This upright plate carries the tilt gearbox of a small tilting table. Positions are from the tilt axis, in the plate's front face.

- Gearbox behind: spigot 94.85 x 4 long, eight M5 threads on a 115 circle at 27° and 60° above and below horizontal on both sides, and a 4 mm dowel 51 below, standing out 4.5.
- A spindle nose of 89 turns in the plate. A flange turns 1.5 in front of it.
- Foot: top face 199 below. M8 screws come up at 30 and 80 either side, 6 mm dowels at 55, all 12.5 behind the front face.
- Two ribs behind: M8 screws at 66 either side, 83 and 103 below.
- A 6 mm setting pin passes from behind, 78 below.
- Hood behind: 180 wide, top 66 above. The plate frames it.
- Two M6 lifting eyes on top, 128 apart.
- Gearbox face 25 behind the front face.
- Load: 190 N m about the axis, up to 150 N m across it.
- 100 a year.

The plate joins gearbox, foot and ribs, so accurate faces and holes matter most. I mill it from 6061 plate on both faces and drill the edge holes in a jig.

It is 200 wide and ends 76 above the axis, which leaves a 10 mm border round the hood. The upper corners have a 12 mm radius. In the 25 mm thickness, an M8 thread in the edge keeps 8.5 of metal on each side.

The 90 bore clears the turning nose by 0.5 all round. Behind it a 95 recess, 4.5 deep, centres the spigot without bottoming. The M5 heads sit in counterbores 6.5 deep, so the flange passes over them. At 6.5 kN each, the eight screws hold 8 x 6.5 x 0.12 x 57.5 = 359 N m by friction, against 190.

The foot's M8 threads are 19 deep and the ribs' 17. The setting pin's hole is reamed right through.

The part in build123d (millimetres):

```python
"""Left front plate."""

from dataclasses import dataclass
from math import cos, radians, sin, tan
from build123d import *

UP = (0, 0, 1)
DOWN = (0, 0, -1)
BACK = (0, 1, 0)
FRONT = (0, -1, 0)
RIGHT = (1, 0, 0)
ON_BASE = (Align.CENTER, Align.CENTER, Align.MIN)
SIDES = ("Right", "Left")
LEAD_IN = 0.5
PRESS = 0.02
PITCH = {3: 0.5, 4: 0.7, 5: 0.8, 6: 1.0, 8: 1.25}
TAP_DRILL = {3: 2.5, 4: 3.3, 5: 4.2, 6: 5.0, 8: 6.8}
CLEARANCE = {3: 3.4, 4: 4.5, 5: 5.5, 6: 6.6, 8: 9.0}
COUNTERBORE = {4: 8, 5: 10, 6: 11, 8: 15}
DRILL_POINT = 140
DOWEL_D, DOWEL_L = 6, 12
PIN_D = 4
PIN_L = 10
AXIS_Z = 221  # tilt axis above the floor
FOOT_T = 22
PLATE_W, PLATE_T = 200, 25
PLATE_TOP = {"Right": 300, "Left": 297}
PLATE_CORNER = {"Right": 8, "Left": 12}
EYE_X = {"Right": 56, "Left": 64}
PLATE_BORE = 90
PILOT_D = 95
PILOT_L = 4
ZERO_PIN_Z = -78
RIB_X = 66
REDUCER_OUTPUT_PCD = 102


@dataclass(frozen=True)
class Holes:
    """Like holes: their mouths, the way in, the drill, and the thread, counterbore or reamed size that follows it."""

    name: str
    at: list
    way: tuple
    d: float
    depth: float
    blind: bool = False
    then: str = ""
    size: float = 0
    size_depth: float = 0
    pitch: float = 0


def clear(name, at, way, m, depth, sink=0):
    return Holes(name, at, way, CLEARANCE[m], depth, False, *(("counterbore", COUNTERBORE[m], sink) if sink else ()))


def tapped(name, at, way, m, depth, through=False):
    return Holes(name, at, way, TAP_DRILL[m], depth + (0 if through else 3 * PITCH[m]), not through, "tap", m, depth, PITCH[m])


def doweled(name, at, way, tight=False, spare=0.5):
    """A tight dowel stops on the end of its reamed length; a sliding one has room to spare."""
    return Holes(name, at, way, DOWEL_D - 0.2, DOWEL_L / 2 + 1.5, True, "ream", DOWEL_D + (-PRESS if tight else PRESS), DOWEL_L / 2 + (0 if tight else spare))


def pinned(name, at, way, depth, tight=False, through=False):
    """For the gearbox's 4 mm dowel."""
    return Holes(name, at, way, PIN_D - 0.2, depth + (0 if through else 1), not through, "ream", PIN_D + (-PRESS if tight else PRESS), depth)


def polar(r, angle):
    return r * cos(radians(angle)), r * sin(radians(angle))


def bolt_circle(d, count, start=0, centre=(0, 0)):
    return [(centre[0] + u, centre[1] + v) for u, v in (polar(d / 2, start + 360 * k / count) for k in range(count))]


def both(points):
    return [(s * u, v) for u, v in points for s in (1, -1)]


def on_y(y, points):
    return [(u, y, v) for u, v in points]


def on_z(z, points):
    return [(u, v, z) for u, v in points]


PLATE_FEET = both([(30, PLATE_T / 2), (80, PLATE_T / 2)])
PLATE_PINS = both([(55, PLATE_T / 2)])
RIB_SCREW_Z = (118, 138)
GEARBOX_BOLTS = both([polar(115 / 2, a) for a in (27, 60, -27, -60)])
UNIT_PIN = bolt_circle(REDUCER_OUTPUT_PCD, 1, -90)
PLATE_SCREWS = clear("gearbox screws", on_y(0, GEARBOX_BOLTS), BACK, 5, PLATE_T, 6.5)
PLATE_RIB_THREADS = tapped("rib threads", on_y(PLATE_T, both([(RIB_X, z - AXIS_Z) for z in RIB_SCREW_Z])), FRONT, 8, 17)
PLATE_FOOT_THREADS = tapped("foot threads", on_z(FOOT_T - AXIS_Z, PLATE_FEET), UP, 8, 19)
PLATE_DOWELS = doweled("foot dowels", on_z(FOOT_T - AXIS_Z, PLATE_PINS), UP, spare=1.4)
PLATE_PIN = pinned("gearbox dowel", on_y(PLATE_T, UNIT_PIN), FRONT, PIN_L / 2)
PLATE_ZERO_HOLE = Holes("zero pin", [(0, PLATE_T, ZERO_PIN_Z)], FRONT, DOWEL_D - 0.2, PLATE_T, False, "ream", DOWEL_D + PRESS, PLATE_T)
PLATE_EYES = {s: tapped("eye bolt threads", on_z(PLATE_TOP[s] - AXIS_Z, both([(EYE_X[s], PLATE_T / 2)])), DOWN, 6, 14) for s in SIDES}


def facing(at, way):
    """A plane at a mouth, with Z out of the material."""
    return Plane(at, z_dir=-Vector(way))


def bore(at, way, d, depth):
    """Flat-bottomed holes from the mouths inward."""
    with Locations(*[facing(Vector(p) + Vector(way) * depth / 2, way) for p in at]):
        Hole(d / 2, depth / 2)


def drill(*patterns):
    for h in patterns:
        bore(h.at, h.way, h.d, h.depth)
        if h.then:
            bore(h.at, h.way, h.size, h.size_depth)
        if h.blind:
            with Locations(*[Plane(Vector(p) + Vector(h.way) * h.depth, z_dir=h.way) for p in h.at]):
                Cone(h.d / 2, 0, h.d / 2 / tan(radians(DRILL_POINT / 2)), align=ON_BASE, mode=Mode.SUBTRACT)


def lead_in(part, centre, d, size=LEAD_IN):
    """Chamfers the round edge of that centre and diameter."""
    rounds = part.edges().filter_by(GeomType.CIRCLE)
    chamfer([e for e in rounds if abs(2 * e.radius - d) < 0.005 and (e.arc_center - Vector(centre)).length < 0.005], size)


def outline(corners):
    """A sketch of a polygon; a third number at a corner rounds it."""
    with BuildSketch() as sketch:
        with BuildLine():
            Polyline([c[:2] for c in corners], close=True)
        make_face()
        for u, v, *r in corners:
            if r:
                fillet(sketch.vertices().sort_by_distance((u, v, 0))[0], r[0])
    return sketch.sketch


def slab(sketch, axis, start, end, mode=Mode.ADD):
    """Extrudes a sketch along an axis; it is drawn in the other two, in the order x, y, z."""
    plane, way = {"x": (Plane.YZ.offset(start), RIGHT), "y": (Plane.XZ.offset(-start), BACK), "z": (Plane.XY.offset(start), UP)}[axis]
    extrude(plane * sketch, end - start, dir=way, mode=mode)


def rectangle(u, v, *r):
    return [(u[0], v[0], *r), (u[1], v[0], *r), (u[1], v[1], *r), (u[0], v[1], *r)]


def centred(width):
    return -width / 2, width / 2


PILOT_Y = PLATE_T - PILOT_L - 0.5


def plate_outline(side):
    corners = rectangle(centred(PLATE_W), (FOOT_T - AXIS_Z, PLATE_TOP[side] - AXIS_Z))
    return corners[:2] + [(*c, PLATE_CORNER[side]) for c in corners[2:]]


side = "Left"

with BuildPart() as part:
    slab(outline(plate_outline(side)), "y", 0, PLATE_T)
    chamfer(part.faces().filter_by(Plane.XZ).edges(), LEAD_IN)
    bore([(0, 0, 0)], BACK, PLATE_BORE, PLATE_T)
    bore([(0, PLATE_T, 0)], FRONT, PILOT_D, PLATE_T - PILOT_Y)
    lead_in(part, (0, PLATE_T, 0), PILOT_D)
    lead_in(part, (0, PILOT_Y, 0), PLATE_BORE)
    drill(PLATE_SCREWS, PLATE_RIB_THREADS, PLATE_FOOT_THREADS, PLATE_DOWELS, PLATE_PIN, PLATE_ZERO_HOLE, PLATE_EYES[side])

result = part.part
```
